On top of a cleaning robot, a channel 32 to 45 mm wide runs from the body's raised rim to 5 mm under the lid's edge, and on the right side it should glow blue as a status light. Coordinates are x from the centreline (right is negative), y rearward from a line 135 mm ahead of the drive axle. At y 25 the channel lies between x −199 and −164. It starts beside a camera hood whose flank leans from x −65 at the rim's floor to −62 at the height of the light's top, and the light should end near y 215 to 247 at the rear. LED tape is stuck to the rim's floor beneath. That floor has bosses for 2.9 mm tapping screws at (−121, −160) and (−144, 163), under the lid's edge. Screws that hold the rim itself lie under the light, so it must come off. People will lean on it. Build rate: 2,000 a year.

Leaning hands and a need for light rule out brittle acrylic; polycarbonate, tinted blue, is tough and passes the light. The double curve calls for injection moulding.

In section it is a low bridge. A top skin slopes from rim to lid, and a leg on each side stands on the rim's floor, so weight goes down the legs and not into the LED tape. The legs lean slightly to leave the mould.

The skin is at least 2 mm thick wherever it spans free of the floor: 2.5 mm near the hood, 2.3 mm at y 25 and just over 2 mm at the rear end. For this its underside runs parallel to its top. With the underside at fixed depths, 2 mm below the top's edge at the rim and 2.6 mm below its edge at the lid, the skin would thin to 1.1 mm beside the lid near the hood, where it climbs steeply, and to 1.4 mm beside the rim at the rear end. Bending strength goes with the square of the thickness, so 1.1 mm has only 0.3 of the strength of 2 mm. Toward the rear the underside can't go lower, for the LED tape lies close beneath and would take the weight of a hand. So the top lies only 1 mm below the rim's crest, all along. If it lay 1 mm lower, a 2 mm skin would touch the tape. As it is, the skin clears the tape by 0.4 mm, and the lid's edge above it by 0.5 mm.

Two round tabs, 11 mm across, take the screws under the lid's edge. With the lid shut no screw shows, and with it open the light lifts off to reach the rim's own screws.

The front end stops 3 mm from the hood at the floor and leans away from it by 4°, the angle at which the mould's halves can shut on each other without scuffing. The hood leans the other way, so the gap widens to about 7 mm at the top. An upright rear end would scuff, so it leans by 4° too: over its height of 5 mm its top edge is drawn in by 0.4 mm.

The model, in build123d:

```python
"""Ring light right."""

from functools import cache
from math import cos, radians, sin, tan
from build123d import *

WALL = 3.0  # all covers
DRAFT, PIN_DRAFT, SHUT_DRAFT = 1.0, 0.6, 4.0  # walls; core pins; edges along which a mould's halves shut on each other
ROOT_R = WALL / 4
WAIST_Y = 25  # the widest line of every level
FRONT_FULLNESS, REAR_FULLNESS = 2.5, 2.9
SLIM = ((190, 283, -312, 354), (450, 258, -281, 335), (750, 211, -239, 303))  # white shell
RIM_LINE = ((-250, 655), (0, 745), (290, 805))
SEAT_LINE = ((-200, 691), (0, 757), (250, 805))
RIM_H = 10
RIM_W = 11
RIM_T = 3.8
RING_FROM = -76
RING_TO = 50
RING_SCREW_ANGLES, RING_TAB_T = (-50, 35), 3.2  # its tabs under the lid
LID_SLOPE = 7
LID = Plane((0, WAIST_Y, 790), x_dir=(1, 0, 0), z_dir=(0, -sin(radians(LID_SLOPE)), cos(radians(LID_SLOPE))))
LID_HALF = 159
LID_LONG = 216
LID_FULLNESS = 3.2
GLASS_T = 2
HOOD_W = 132
CUT = Mode.SUBTRACT


def parabola(rows, at):
    """The values at `at` on the parabola through three rows."""
    a, b, c = (row[0] for row in rows)
    shares = ((at - b) * (at - c) / (a - b) / (a - c), (at - a) * (at - c) / (b - a) / (b - c), (at - a) * (at - b) / (c - a) / (c - b))
    return [sum(s * v for s, v in zip(shares, column)) for column in list(zip(*rows))[1:]]


def rim_z(y):
    return parabola(RIM_LINE, y)[0]


def oval(half, front, rear, angle, fullness=None, waist=WAIST_Y):
    """A point of a full oval; angle 0 is the left flank, -90 the front."""
    c, s = cos(radians(angle)), sin(radians(angle))
    n = fullness or (FRONT_FULLNESS if s < 0 else REAR_FULLNESS)
    r = (abs(c) ** n + abs(s) ** n) ** (-1 / n)
    return half * r * c, waist + (waist - front if s < 0 else rear - waist) * r * s


def slim_point(angle, z):
    return Vector(*oval(*parabola(SLIM, z), angle), z)


def normal_of(point, angle, z):
    return (point(angle + 0.5, z) - point(angle - 0.5, z)).cross(point(angle, z + 3) - point(angle, z - 3)).normalized()


def inset_point(point, angle, z, inset):
    """The point of a skin that lies `inset` under it, at the same height."""
    if not inset:
        return point(angle, z)
    n = normal_of(point, angle, z)
    return point(angle, z) - Vector(n.X, n.Y) * (inset / (n.X**2 + n.Y**2))


def across(curve, corners):
    """A solid right across the robot: a smooth curve of (y, z), closed through corners."""
    points = [Vector(-450, y, z) for y, z in (curve[-1], *corners, curve[0])]
    edges = [Edge.make_spline([Vector(-450, y, z) for y, z in curve]), *(Edge.make_line(a, b) for a, b in zip(points, points[1:]))]
    return Solid.extrude(Face(Wire(edges)), (900, 0, 0))


@cache
def under(line, rise=0.0):
    """All that lies below the rim's or the lid seat's line."""
    return across([(y, parabola(line, y)[0] + rise) for y in range(-420, 421, 140)], [(420, 100), (-420, 100)])


def rounded_face(corners, radius, plane=Plane.XY):
    face = Face(Wire.make_polygon([Vector(*p) for p in corners]))
    return plane * (face.fillet_2d(radius, face.vertices()) if radius else face)


def peg(x, y, diameter, z0, z1, draft=DRAFT):
    """A round boss or core pin of this diameter at z0, which narrows toward z1."""
    length, at = abs(z1 - z0), Plane((x, y, z0), z_dir=(0, 0, z1 - z0))
    return Solid.make_cone(diameter / 2, diameter / 2 - length * tan(radians(draft)), length, at) if draft else Solid.make_cylinder(diameter / 2, length, at)


def wedge(plane, w0, w1, z0, z1):
    """All on the near side of a seam that leans: at w0 where z is z0, at w1 where z is z1."""
    slope = (w1 - w0) / (z1 - z0)
    corners = [(w0 - slope * (z0 + 100), -100), (w1 + slope * 150, z1 + 150), (-600, z1 + 150), (-600, -100)]
    return Solid.extrude(rounded_face(corners, 0, plane.offset(-600)), plane.z_dir * 1200)


def at_y(y):
    return Plane.XZ.offset(-y)


def rim_point(angle, inset=0.0):
    """A point of the shell's top edge."""
    z = RIM_LINE[1][1]
    for _ in range(8):
        z = rim_z(slim_point(angle, z).Y)
    return inset_point(slim_point, angle, z, inset)


def lid_point(angle, w, inset=0.0):
    """A point of the lid's flank, in the lid's own frame: w is 0 at the face of the glass."""
    grow = min(-w - GLASS_T, 8) * 0.9 + max(-w - GLASS_T - 8, 0) * tan(radians(10)) - inset
    return Vector(*oval(LID_HALF + grow, -LID_LONG - grow, LID_LONG + grow, angle, LID_FULLNESS, 0), w)


def lid_seat(angle, inset):
    """A point at the height of the lid's lower edge, `inset` inside it."""
    w = -30
    for _ in range(6):
        spot = LID.from_local_coords(lid_point(angle, w, inset))
        w += parabola(SEAT_LINE, spot.Y)[0] - spot.Z
    return spot


def ring_screws():
    """The tops of the left light ring's tabs."""
    return [(spot.X, spot.Y, rim_z(spot.Y) + RIM_T + RING_TAB_T) for spot in (lid_seat(angle, 9.5) for angle in RING_SCREW_ANGLES)]


def ring_loft(section, first=RING_FROM, last=RING_TO):
    """A loft along the light ring. section(span, outer, inner) gives (distance from the rim, height) pairs."""
    outlines = []
    for k in range(15):
        angle = first + (last - first) * k / 14
        inner, outer = lid_seat(angle, 5), rim_point(angle, RIM_W + 0.8)
        way = Vector(inner.X - outer.X, inner.Y - outer.Y)
        corners = section(way.length, rim_z(outer.Y) + RIM_H - 2, inner.Z - 1.2)
        outlines.append(Wire.make_polygon([Vector(outer.X, outer.Y, z) + way.normalized() * s for s, z in corners]))
    return Solid.make_loft(outlines)


def inside_corners(part, longer=0):
    """The part's sharp inside corners that are longer than this."""
    solid, faces = part.solid(), {}
    for face in solid.faces():
        for edge in face.edges():
            faces.setdefault(edge, []).append((face.normal_at(edge @ 0.5), edge % 0.5) if edge.length > longer else None)
    return ShapeList(edge for edge, sides in faces.items() if len(sides) == 2 and sides[0] and sides[0][0].cross(sides[1][0]).dot(sides[0][1]) < -0.4)


def beside_hood():
    """What the light ring leaves free for the camera hood."""
    return wedge(at_y(0), HOOD_W / 2 + 1, HOOD_W / 2 + 1 + 40 * tan(radians(SHUT_DRAFT)), 660, 700)


def behind_ring():
    """What the light ring leaves free at its rear end, which leans like the front."""
    inner, outer = lid_seat(RING_TO, 5), rim_point(RING_TO, RIM_W + 0.8)
    way, z = Vector(inner.X - outer.X, inner.Y - outer.Y).normalized(), rim_z(inner.Y)
    return wedge(Plane((outer.X, outer.Y, 0), x_dir=(-way.Y, way.X, 0), z_dir=way), 0, 40 * tan(radians(SHUT_DRAFT)), z, z + 40)


def ring_section(span, a, b):
    """Two legs and a top skin, whose underside runs parallel to its top."""
    a += 1  # 1 below the rim's crest, to clear the LED tape
    slope = (b - a) / span
    skin = 2.35 + slope  # measured upright: 2 to 2.5 square to the skin, least where the tape lies close under it
    return [(-0.4, a - 20), (0, a), (span, b), (span + 0.8, b - 40), (span - 1.9, b - 40), (span - 2.7, b - 2.7 * slope - skin),
            (2.6, a + 2.6 * slope - skin), (2.2, a - 20)]


@cache
def make_ring_light_left():
    with BuildPart() as ring:
        add(ring_loft(ring_section))
        fillet(inside_corners(ring), ROOT_R)
        for x, y, z in ring_screws():  # screwed on, since the rim's screws lie under it
            add(peg(x, y, 11, z, z - 10, -DRAFT))
            add(peg(x, y, 3.4, z + 1, z - 10, PIN_DRAFT), mode=CUT)
        add(under(RIM_LINE, RIM_T + 0.1), mode=CUT)
        add([beside_hood(), behind_ring()], mode=CUT)
    return ring.part


with BuildPart() as ring:
    add(make_ring_light_left().mirror(Plane.YZ))

result = ring.part
```
